- Strip across the top of a small robot's back. It carries the power switch and the charging socket, and a hatch hangs from it on cloth tape.
- Datum: middle of the upper edge, where the lid rests.
- The side walls it is glued to reach x = ±36 and are 3 mm thick.
- A battery 21 mm high must pass out below it, over a sill whose top is 36.25 mm under the datum.
- Slide switch, lying against the inner face: knob 4 mm square, travel 4 mm; two M2 ears 19 mm apart, tapped 2 mm deep, for M2 × 5 screws.
- Socket: 8 mm thread, 10 mm flange outside, nut 11 mm across flats inside.
- Load: the charging plug is pushed in by hand with about 15 N.
- Yearly need: ten.

The battery leaves 36.25 − 21 = 15.25 mm for the rail. I make it 14 mm high and 72 mm long, to cover both walls' ends.

The plug's push rules out card. In 3 mm plywood, 15 N applied 8 mm from the wall bends the rail by about 105 N mm. Beside the socket's hole 5.8 mm of height is left, so the stress is 12 MPa, which plywood bears. The 3 mm also suits the screws: with 2 mm of thread they use up their 5 mm.

All openings are laser cut. The slot is 9 × 5 mm, for the knob, its travel and 1 mm of play, with a 2.2 mm hole at each side. The socket's 8.2 mm hole is 25 mm off the middle, clear of the switch. It lies 6 mm below the edge, so the nut stays 0.5 mm under the lid if it is left with a flat upward; a corner would touch.

The part in FreeCAD (millimetres):

```python
"""Back rail."""

import FreeCAD as App
import Part
from FreeCAD import Vector

M2_CLEAR = 2.2
TORSO_W, TORSO_H, TORSO_Z = 72, 50, 60
LID_T = 3.5
WALL_H = TORSO_H - LID_T
LID_Z = TORSO_Z + WALL_H
RAIL_H = 14
PLY = 3
SWITCH_X, SWITCH_Z, SWITCH_PITCH = 0, 101, 19
KNOB = 4
KNOB_PLAY = 1
SWITCH_TRAVEL = 4
JACK_X, JACK_Z, JACK_HOLE = 25, 100.5, 8.2

rail = Part.makeBox(TORSO_W, RAIL_H, PLY, Vector(-TORSO_W / 2, -RAIL_H, 0))

switch_y = SWITCH_Z - LID_Z
slot_w = KNOB + SWITCH_TRAVEL + KNOB_PLAY
slot_h = KNOB + KNOB_PLAY
cuts = [Part.makeBox(slot_w, slot_h, PLY + 2,
                     Vector(SWITCH_X - slot_w / 2, switch_y - slot_h / 2, -1))]
for side in (-1, 1):
    cuts.append(Part.makeCylinder(M2_CLEAR / 2, PLY + 2,
                                  Vector(SWITCH_X + side * SWITCH_PITCH / 2, switch_y, -1)))
cuts.append(Part.makeCylinder(JACK_HOLE / 2, PLY + 2, Vector(JACK_X, JACK_Z - LID_Z, -1)))

result = rail.cut(cuts)
Part.show(result)
```
